- Joins a mower's cutting disc to its motor spindle; 2,400 rpm, 0.28 Nm, 0.47 Nm peak.
- Datum: spindle axis, z from the lawn, mm.
- Spindle: 8 across with a 0.5 deep flat toward +x, shoulder at z 70.5, lower end at z 54.3 with an M4 thread.
- Disc: centre hole 14.1, from z 54 to 57, with three M4 clearance holes on a 14 radius.
- Motor screw heads stand above, on a 20.5 radius, 7.6 across, down to z 68.8.
- A lost blade leaves 18 N of unbalance; the disc must run true.
- Wet grass and sand. 8,000 a year.

The disc runs only as true as this piece, so bore, spigot and disc seat are turned in one chucking. Aluminium 6061 resists wet grass and holds M4 threads, which a plastic hub would need inserts for.

A 14 mm spigot centres the disc and a 38 mm flange carries it. The flange is 6 mm thick, which gives the three disc screws 1.5 diameters of thread. At peak torque each carries only 0.47 / (3 x 0.014) = 11 N.

Above the flange the hub narrows to a 20 mm boss, which passes 6.7 mm inside the motor's screw heads. It ends at the spindle's shoulder. The foot lies 0.3 mm below the spindle's end, so a screw and washer in the spindle pull the hub tight against the shoulder. A set screw at z 66.5 bears on the flat and stops it turning. The tapped holes follow in a drilling jig.

The model, in FreeCAD:

```python
"""Disc hub."""

import FreeCAD as App
import Part
from FreeCAD import Vector

WALL = 3
DISC_TOP = 57
DISC_SCREW_R = 14
CUTTER_HUB, SET_SCREW_Z, SPINDLE_D = (38, 63, 20, 70.5), 66.5, 8  # flange, its top, boss, its top


def peg(a, b, d):
    """A round pin from a to b, d across."""
    a, b = Vector(*a), Vector(*b)
    return Part.makeCylinder(d / 2, (b - a).Length, a, b - a)


def turned(profile):
    """A profile (r, z) revolved about z."""
    points = [Vector(r, 0, z) for r, z in profile]
    face = Part.Face(Part.makePolygon(points + points[:1]))
    return face.revolve(Vector(0, 0, 0), Vector(0, 0, 1), 360)


def round_about(shape, count, start=0.0):
    return [shape.rotated(Vector(0, 0, 0), Vector(0, 0, 1), start + k * 360 / count) for k in range(count)]


HUB_FOOT = DISC_TOP - WALL


def make_disc_hub():
    flange, flange_top, boss, top = CUTTER_HUB
    hub = turned([
        (SPINDLE_D / 2, HUB_FOOT),
        (6.5, HUB_FOOT),
        (7, HUB_FOOT + 0.5),
        (7, DISC_TOP),
        (flange / 2, DISC_TOP),
        (flange / 2, flange_top),
        (boss / 2, flange_top),
        (boss / 2, top),
        (SPINDLE_D / 2 + 0.4, top),
        (SPINDLE_D / 2, top - 0.4),
    ])
    screw = peg((DISC_SCREW_R, 0, DISC_TOP - 1), (DISC_SCREW_R, 0, flange_top + 1), 4)
    hub = hub.cut(round_about(screw, 3, 60))
    return hub.cut(peg((0, 0, SET_SCREW_Z), (boss, 0, SET_SCREW_Z), 4))


result = make_disc_hub()
Part.show(result)
```
